- A scanner looks out through a slot round a robot's body. This piece closes one end of that slot, at a corner without a scanner.
- Datum: x from the body's corner along the end, depth from the covers' outer face, z from the floor.
- Slot: z 138 to 222. Its sheet floor and ceiling are cut along a slanting line, from x 57.5 at depth 4.4 to x 102.5 at depth 69.8. From there to x 177 they end at depth 69.8, 4.4 mm short of the back wall.
- Corner post: ends at x 57, and reaches to depth 4.4.
- Back wall: depth 74.2, with M4 threads at x 138, z 155 and 205.
- No load but a push by hand. The covers above and below must come off without touching it.
- 120 a year, painted.

Nothing loads this piece, so it only has to hide the inside of the corner and stay out of the covers' way. One strip of 1.9 mm aluminium with a single bend does that.

The slanting face follows the cut edges of the slot's floor and ceiling, half a millimetre behind them. It starts 1 mm behind the post's edge and runs back to the wall, where it bends by about 55° into a flange with the two screws.

I make it 92 mm high, from z 134 to 226, so it runs 4 mm past the slot at top and bottom. The eye then meets no gap, and since the wing stands behind the cut edges, the covers slide off past it.

The holes are 5 mm for M4 screws, since a folded part has to meet a welded wall.

The model, in build123d:

```python
"""End wing. The origin is on the floor at the body's corner, level with the covers' outer face; the piece lies toward -x, so the brief's x is -x here, and y is the depth."""

from build123d import *

SKIN = 1.9
MEDIUM = 4.76
SKIN_R = 2  # inside radius of folds in the thinnest sheet
SEAM = 0.5
FLOAT = 5  # for an M4 screw where folded and welded pieces meet
Z = Vector(0, 0, 1)
CUT = Mode.SUBTRACT
HALF_L = 475
LEDGE_Z = 138
CEILING_Z = 222
POST = 57
POST_PROUD = 4
WEDGE, WING_SCREW, WING_SCREW_Z = 105, 138, (155, 205)  # from the corner to where the scan slot ends at its back wall
WELL_Y = 392
WALL_OUT = WELL_Y + MEDIUM
END_DEPTH = HALF_L - POST_PROUD - WALL_OUT


def outline(points, plane=Plane.XY):
    """The sketch of a polygon; a third number rounds that corner."""
    if sum(a[0] * b[1] - b[0] * a[1] for a, b in zip(points, [*points[1:], points[0]])) < 0:
        points = points[::-1]
    with BuildSketch(plane) as sketch:
        Polygon(*[p[:2] for p in points], align=None)
        for x, y, r in (p for p in points if len(p) > 2 and p[2]):
            fillet(sketch.vertices().sort_by_distance((x, y, 0))[0], r)
    return sketch.sketch


def folded(path, t, r, plane):
    """The section of folded sheet: t thick to the right of path, with inside radius r."""
    ways = [(Vector(b) - Vector(a)).normalized() for a, b in zip(path, path[1:])]
    near, far = [], []
    for point, before, after in zip(path, [ways[0], *ways], [*ways, ways[-1]]):
        turn = before.cross(after).Z
        other = Vector(point) + (before + after).cross(Z) * (t / (1 + before.dot(after)))
        radii = (0, 0) if abs(turn) < 1e-6 else (r, r + t) if turn > 0 else (r + t, r)
        near.append((*point, radii[0]))
        far.append((other.X, other.Y, radii[1]))
    return outline(near + far[::-1], plane)


def upright(y):
    """The x-z plane at y; it extrudes toward -y."""
    return Plane.XZ.offset(-y)


def rounds(d, points, start, end, plane=Plane.XY, mode=Mode.ADD):
    """Cylinders at points of a plane, from start to end along its normal."""
    with Locations(*[plane.location * Pos(x, y, (start + end) / 2) for x, y in points]):
        Cylinder(d / 2, abs(end - start), mode=mode)


def holes(d, points, start, end, plane=Plane.XY):
    rounds(d, points, start, end, plane, CUT)


KNEE = POST_PROUD + SKIN + SKIN_R + SEAM
depth = END_DEPTH
hand = -1

slope, back = (WEDGE - POST) / (depth + POST_PROUD - KNEE), depth - SKIN
path = [(hand * (POST + slope), KNEE - POST_PROUD + 1), (hand * (WEDGE - SKIN * slope), back), (hand * (WING_SCREW + 12), back)]
with BuildPart() as part:
    extrude(folded(path[::-hand], SKIN, SKIN_R, Plane.XY.offset(LEDGE_Z - 4)), CEILING_Z - LEDGE_Z + 8)
    holes(FLOAT, [(hand * WING_SCREW, z) for z in WING_SCREW_Z], 0, SKIN, upright(depth))

result = part.part
```
